A robot's lift and extension are pulled by cords, and this part winds them. Three identical ones go into each gearbox, which makes twelve a year.

- Two cords of 1 mm: one winds on while the other pays out by the same length, 0.6 m each way. Each needs a place to be tied.
- Cord pull up to 115 N. The drive is laid out for a winding radius of 16.5.
- It is driven by a metal hub, 26.5 across, whose face is z = 0. The hub has a central boss, 13.5 across and 2 high, and two M4 threads, 8 deep, opposite each other on a 9.75 radius.
- The hexagon shaft, 6.92 across flats, runs right through. Seen from the spool's side, each M4 thread lies 15° counter-clockwise from one of its corners.
- Room: 25 along the shaft from the hub's face, and 49 across, as the gear-change lever swings beside one of the three, 24.5 from its axis.
- Indoors, up to 40 °C.

Because one cord pays out exactly what the other takes in, both grooves share one diameter. A 32 core gives the 16.5 radius with 1 mm cord. Each groove is 7 wide, room for seven turns or 0.73 m in one layer. Three flanges, 47 across and 3 thick, bring the length to 23.

It is printed in PLA on its hub face, with supports under the upper flanges. A machined spool would gain nothing at this load. The torque is 115 N x 16.5 mm = 1.9 N m, or 97 N at each screw, about 5 MPa on the plastic.

The screw heads sink into 8.2 counterbores that leave 5 mm under them, and an M4 x 12 then takes 7 mm of hub thread. The boss enters a recess whose 45 degree roof prints without support. Pairs of 3 mm holes through the flanges, just outside the core, take the cords' knots.

CAD program (CadQuery, mm):

```python
"""Spool. Two grooves of one diameter: one cord winds on as the other pays out. Each is tied through a pair of holes in a flange."""

import math
import cadquery as cq


def polar(start, length, angle):
    """The point that lies length from start, at angle to +x."""
    return start[0] + length * math.cos(math.radians(angle)), start[1] + length * math.sin(math.radians(angle))


LEAD_IN = 0.7
M4_CLEAR = 4.5
M4_BORE = 8.2
PRINTED_HEX = 7.2
HUB_BOSS_D = 13.5
HUB_BOSS = 2
HUB_BOLT_R, HUB_BOLT_ANGLE, HUB_FLOOR = 9.75, 75, 5
SPOOL_D, SPOOL_CORE, SPOOL_FLANGE, SPOOL_GROOVE = 47, 32, 3, 7
SPOOL_L = 3 * SPOOL_FLANGE + 2 * SPOOL_GROOVE
CORD_HOLE, CORD_HOLE_R, CORD_ANGLES = 3, 18.5, (-40, -20)


def turned(*points):
    """A solid turned about the z axis, from (radius, z) points."""
    return cq.Workplane("XZ").polyline(points).close().revolve(360, (0, 0), (0, 1))


def recess(d, depth):
    """Room for a hub's boss or land at z = 0, under a 45 degree roof."""
    r, deep = d / 2 + 0.15, depth + 0.2
    return turned((0, 0), (r, 0), (r, deep), (3, deep + r - 3), (0, deep + r - 3))


def hex_bore(across_flats, height):
    """A hexagon bore with a lead-in at the top."""
    mouth = across_flats / 2 + LEAD_IN
    bore = cq.Workplane("XY").polygon(6, across_flats / math.cos(math.radians(30))).extrude(height)
    return bore.union(turned((0, height), (mouth, height), (mouth - 1, height - 1), (0, height - 1)))


pitch = SPOOL_FLANGE + SPOOL_GROOVE
part = cq.Workplane("XY").circle(SPOOL_CORE / 2).extrude(SPOOL_L)
for k in range(3):
    part = part.union(cq.Workplane("XY").workplane(offset=k * pitch).circle(SPOOL_D / 2).extrude(SPOOL_FLANGE))

result = (
    part.cut(recess(HUB_BOSS_D, HUB_BOSS))
    .cut(hex_bore(PRINTED_HEX, SPOOL_L))
    .faces(">Z")
    .workplane(origin=(0, 0, SPOOL_L))
    .polarArray(HUB_BOLT_R, HUB_BOLT_ANGLE, 360, 2)
    .cboreHole(M4_CLEAR, M4_BORE, SPOOL_L - HUB_FLOOR)
    .faces(">Z")
    .workplane(origin=(0, 0, SPOOL_L))
    .pushPoints([polar((0, 0), CORD_HOLE_R, angle) for angle in CORD_ANGLES])
    .hole(CORD_HOLE)
)
```
